This is the front half of the cover round a robot's neck, seen by everyone and gripped when the robot is carried.

Datum: top of the base's collar, on the neck's centre line.
- The neck is 90 mm wide and 25 deep, plumb to height 125, then leans back 6.7 degrees; it ends at 925, inside the head, which begins at 908.
- Inside stand two tubes, 12 × 16 mm, at x = ±35.5, with 3 mm steel webs on their inner faces up to height 565, flush with the tubes in front.
- Steel ties at heights 115, 260, 405 and 550 have their fronts 1.5 mm ahead of the centre line, with upright slots 4.2 × 8 mm at x = 0.
- A hand passes through between the tubes, from height 582 to 851. A steel bar, 12 mm deep, lies above, underside at 854; this half brings 260 N up against it.
- The back half has tongues 1 mm thick and 2.8 long, at x = 42.8 to 43.8. Its screw bosses stand behind the ties' slots and, reaching 1.5 mm ahead of the centre line, at x = ±14, height 917.
- A trim strip, 65 × 491 × 1.5 mm, goes on the front from height 71.
- The foot flares to 17 mm ahead of the centre line, and the collar's opening leaves 0.6 mm round it. The foot slides at least 6 mm into the collar. 2,000 a year.

The steel inside carries the neck, so this half has only to look good, survive knocks and pass on the lift. I mould it in PC-ABS, which is tougher than plain ABS, with 2.2 mm walls, and paint it. It opens to the rear along the centre line, with sides drafted 1.5 degrees.

The wall over the hand opening has a level land, 40 mm wide, that meets the bar over about 3 mm of depth: 260 / 120 = 2.2 MPa. The plastic is mostly squeezed, hardly bent. The opening's rim is rounded to 5.5 mm for the fingers.

Screws pull the half against the ties from deep wells. The ties' slots let it be pushed up against the bar first. The trim strip lies in a recess and hides the four wells, and two more screws at the top vanish in the head.

Eight thin ribs steady the long walls, notched 0.35 mm clear of the tubes. Rebates take the back half's tongues with 0.15 mm of play, so the seam stays level.

The foot's front edge runs 6.3 mm down from the visible skin's lower end, which stands 0.3 mm over the collar, so it reaches 6 mm in. With a run of 6 it would reach only 5.7, 0.3 short.

The model, in CadQuery:

```python
"""Neck front. The robot faces -Y. The brief's datum lies at y = 10, z = 174.7."""

import math
import cadquery as cq

HEIGHT = 1344
SEAM = 0.3  # between two covers
DRAFT = 1.5
SHUT_OFF = 4  # the lean of an opening's edge, where cavity and core shut on each other
COLLAR_LAP = 6.3  # from NECK_Z0, which lies SEAM over the collar's top: the foot reaches 6 into the collar
NECK_HALF, NECK_DEPTH, NECK_EDGE_R, NECK_WALL = 45, 12.5, 5.5, 2.2  # depth: from the parting to each face
NECK_Z0, NECK_Z1 = 175, 1100  # under NECK_Z0 it runs straight on into the collar
NECK_Y, KNEE_Z, KNEE_R, LEAN = 10, 300, 800, 6.7  # it rises plumb, and leans back from the knee
NECK_FLARE = (4.5, 250)  # how much deeper at the foot, and where that ends
SLOT_HALF, SLOT_Z, SLOT_R = 26, (757, 1026), 5
PANEL_HALF, PANEL_Z, PANEL_T, PANEL_R = 32.5, (246, 737), 1.5, 6
PANEL_FACE = 0.1 - NECK_DEPTH
RAIL_W = 12
RAIL_D = 16
RAIL_X = 35.5
STEEL_T = 3
NECK_WEB_X = RAIL_X - RAIL_W / 2 - STEEL_T  # the webs' inner faces
NECK_WEB_TOP = 740
TIE_Z = (290, 435, 580, 725)
LIFT_W = 12
LIFT_Z = SLOT_Z[1] + NECK_WALL + 0.5  # the steel bar's underside, and the top of the lands that touch it
TONGUE_T, TONGUE_H, TONGUE_PLAY = 1, 2.8, 0.15  # along both seams
RAIL_PLAY = 0.35  # between the welded rails and the ribs round them
NECK_RIB_Z = (240, 360, 505, 650, 800, 890, 980, 1060)
NECK_TOP_SCREWS = [(-14, 1092), (14, 1092)]
FORE = (0, -1, 0)


def tan(degrees):
    return math.tan(math.radians(degrees))


def outline(corners, plane):
    """A closed wire through corners (x, y) or (x, y, radius)."""
    marks = []
    for before, corner, after in zip(corners[-1:] + corners[:-1], corners, corners[1:] + corners[:1]):
        p, r = cq.Vector(*corner[:2]), corner[2] if len(corner) > 2 else 0
        if not r:
            marks.append([plane.toWorldCoords(p)])
            continue
        a, b = (cq.Vector(*before[:2]) - p).normalized(), (cq.Vector(*after[:2]) - p).normalized()
        half = math.acos(a.dot(b)) / 2
        arc = [p + a * (r / math.tan(half)), p + (a + b).normalized() * (r / math.sin(half) - r), p + b * (r / math.tan(half))]
        marks.append([plane.toWorldCoords(v) for v in arc])
    edges = []
    for mark, following in zip(marks, marks[1:] + marks[:1]):
        if len(mark) == 3:
            edges.append(cq.Edge.makeThreePointArc(*mark))
        if (mark[-1] - following[0]).Length > 1e-6:
            edges.append(cq.Edge.makeLine(mark[-1], following[0]))
    return cq.Wire.assembleEdges(edges)


def prism(wire, plane, length):
    return cq.Workplane(plane).add(wire).toPending().extrude(length)


def pad(origin, way, w, h, length, draft):
    """An oblong rib, pad or pocket that starts at w x h on origin and widens along way by draft."""
    grow = 2 * length * tan(draft)
    return (
        cq.Workplane(cq.Plane(origin, (1, 0, 0), way))
        .rect(w, h)
        .workplane(offset=length)
        .rect(w + grow, h + grow)
        .loft(ruled=True)
    )


def neck_y(z):
    """The neck's centre line."""
    tangent = KNEE_R * tan(LEAN / 2)
    rise = z - KNEE_Z + tangent
    if rise > KNEE_R * math.sin(math.radians(LEAN)):
        return NECK_Y + (z - KNEE_Z) * tan(LEAN)
    return NECK_Y + KNEE_R - math.sqrt(KNEE_R**2 - max(rise, 0) ** 2)


def neck_depth(z):
    """From the centre line to the front."""
    extra, end = NECK_FLARE
    return NECK_DEPTH + extra * (max(end - z, 0) / (end - NECK_Z0)) ** 2.5


def neck_line(offset, z0, z1):
    """Corners (y, z) of a line that runs offset behind the neck's centre line."""
    shift = offset / math.cos(math.radians(LEAN))
    return [(NECK_Y + offset, z0), (NECK_Y + offset, KNEE_Z - offset * tan(LEAN / 2), KNEE_R - offset), (neck_y(z1) + shift, z1)]


def neck_band(front, back, half, z0=NECK_Z0 - 60, z1=NECK_Z1 + 60):
    """A slab that follows the neck, between two offsets from its centre line."""
    plane = cq.Plane.named("YZ", (-half, 0, 0))
    return prism(outline(neck_line(front, z0, z1) + neck_line(back, z0, z1)[::-1], plane), plane, 2 * half)


def panel_seat(inset):
    """The recess for the neck's panel."""
    grow = 0.2 + inset
    frame = (
        cq.Workplane("XZ", origin=(0, -40, sum(PANEL_Z) / 2))
        .rect(2 * (PANEL_HALF + grow), PANEL_Z[1] - PANEL_Z[0] + 2 * grow)
        .extrude(-140)
        .edges("|Y")
        .fillet(PANEL_R + grow)
    )
    return neck_band(PANEL_FACE - 10, PANEL_FACE + PANEL_T + inset, NECK_HALF).intersect(frame)


def neck_plane(z):
    """Square to the neck's centre line at height z, with y toward the back."""
    return cq.Plane((0, neck_y(z), z), (1, 0, 0), (0, neck_y(z + 0.5) - neck_y(z - 0.5), 1))


def neck_section(z, inset):
    depth, half, root = neck_depth(z) - inset, NECK_HALF - inset, SEAM / 6 - inset
    top, r = half - depth * tan(DRAFT), NECK_EDGE_R - inset
    return outline([(half, -root), (top, -depth, r), (-top, -depth, r), (-half, -root)], neck_plane(z))


def past_foot():
    """The room under the foot. Its edge leans, and lies deepest in the collar at the seam."""
    outer = (0, NECK_Y - neck_depth(NECK_Z0), NECK_Z0 - COLLAR_LAP)
    return cq.Workplane(cq.Plane(outer, (1, 0, 0), (0, -tan(SHUT_OFF), -1))).rect(200, 200).extrude(60)


def hand_slot(inset):
    middle = neck_plane(sum(SLOT_Z) / 2)
    long = (SLOT_Z[1] - SLOT_Z[0]) / 2 / math.cos(math.radians(LEAN))
    mouths = []
    for d in (-4, NECK_DEPTH + 2):
        g = inset + d * tan(DRAFT)
        x, y, r = SLOT_HALF + g, long + g, SLOT_R + g
        plane = cq.Plane(middle.origin - cq.Vector(0, d, 0), (1, 0, 0), middle.yDir * -1)
        mouths.append(outline([(x, -y, r), (x, y, r), (-x, y, r), (-x, -y, r)], plane))
    return cq.Workplane(obj=cq.Solid.makeLoft(mouths, True))


def neck(inset):
    """The front half of the neck. Under the skin it runs out at the top and past the parting."""
    z0, z1, count = NECK_Z0, KNEE_Z + 50, 10
    slant = 1 / math.cos(math.radians(LEAN))
    normal = neck_plane(z1).yDir * -1
    body = prism(neck_section(z1, inset), neck_plane(z1), (NECK_Z1 - z1) * slant + 2 * inset)
    body = body.cut(hand_slot(inset))
    face = body.faces(cq.selectors.DirectionMinMaxSelector(normal)).val()
    body = body.newObject(face.innerWires()[0].Edges()).fillet(NECK_EDGE_R - inset)
    sections = [neck_section(z0 + (z1 - z0) * (0.5 * k / count + 0.5 * (k / count) ** 2), inset) for k in range(count + 1)]
    body = body.union(cq.Workplane(obj=cq.Solid.makeLoft(sections)))
    body = body.union(prism(neck_section(z0, inset), neck_plane(z0), -2 * COLLAR_LAP))  # the foot, inside the collar
    return body.cut(past_foot()).cut(panel_seat(inset))


NECK_SCREWS = [(0, z) for z in TIE_Z] + NECK_TOP_SCREWS
NECK_SEAT = -STEEL_T / 2 - NECK_WALL  # the screws' heads, from the centre line


def neck_wells(inset):
    r = (6.4 + 1.7 * inset) / 2
    return cq.Workplane().newObject(
        [
            cq.Solid.makeCone(r, r + 14 * tan(1), 14, cq.Vector(x, neck_y(z) + NECK_SEAT + inset, z), cq.Vector(*FORE))
            for x, z in NECK_SCREWS
        ]
    )


def neck_rib(z):
    """A rib across the half. It stands back from the tongues, and has room for the rails and their webs."""
    y, slope = neck_y(z), neck_y(z + 0.5) - neck_y(z - 0.5)
    rib = pad((0, y - TONGUE_H - 0.7, z), FORE, 2 * NECK_HALF, 1.2, 45, 0.6)
    deep = RAIL_D / 2 * math.hypot(1, slope) + 0.7 * slope + RAIL_PLAY
    notches = [(RAIL_X, RAIL_W)]
    if z < NECK_WEB_TOP:
        notches.append((NECK_WEB_X + STEEL_T / 2, STEEL_T))
    for x, w in notches:
        for s in (-1, 1):
            rib = rib.cut(pad((s * x, y - deep, z), (0, 1, 0), w + 2 * RAIL_PLAY, 8, deep + 1, 0.6))
    return rib


def lift_land():
    """A level land on the hand slot's top wall."""
    return pad((0, neck_y(LIFT_Z) - LIFT_W / 4, LIFT_Z - 1), FORE, 2 * (SLOT_HALF - SLOT_R) - 2, 2, LIFT_W, 0.6)


def neck_rebates(play):
    """The rebates for the back half's two tongues."""
    inner, ends = NECK_HALF - NECK_WALL - 2 * play, (NECK_Z0 + 5 - 4 * play, NECK_Z1 - 5 + 4 * play)
    core = cq.Workplane(origin=(0, -50, 0)).box(2 * inner, 250, HEIGHT, centered=(True, False, False))
    return neck_band(-TONGUE_H - play, 1, NECK_HALF - NECK_WALL + TONGUE_T + play, *ends).cut(core)


room = neck(NECK_WALL)
for z in NECK_RIB_Z:
    room = room.cut(neck_rib(z))
room = room.cut(neck_wells(NECK_WALL)).cut(lift_land())

screw_holes = cq.Workplane().newObject(
    [cq.Solid.makeCylinder(3.3 / 2, 5, cq.Vector(x, neck_y(z), z), cq.Vector(*FORE)) for x, z in NECK_SCREWS]
)

half = neck(0).cut(room).cut(neck_wells(0)).cut(neck_rebates(TONGUE_PLAY)).cut(screw_holes)

result = half
```
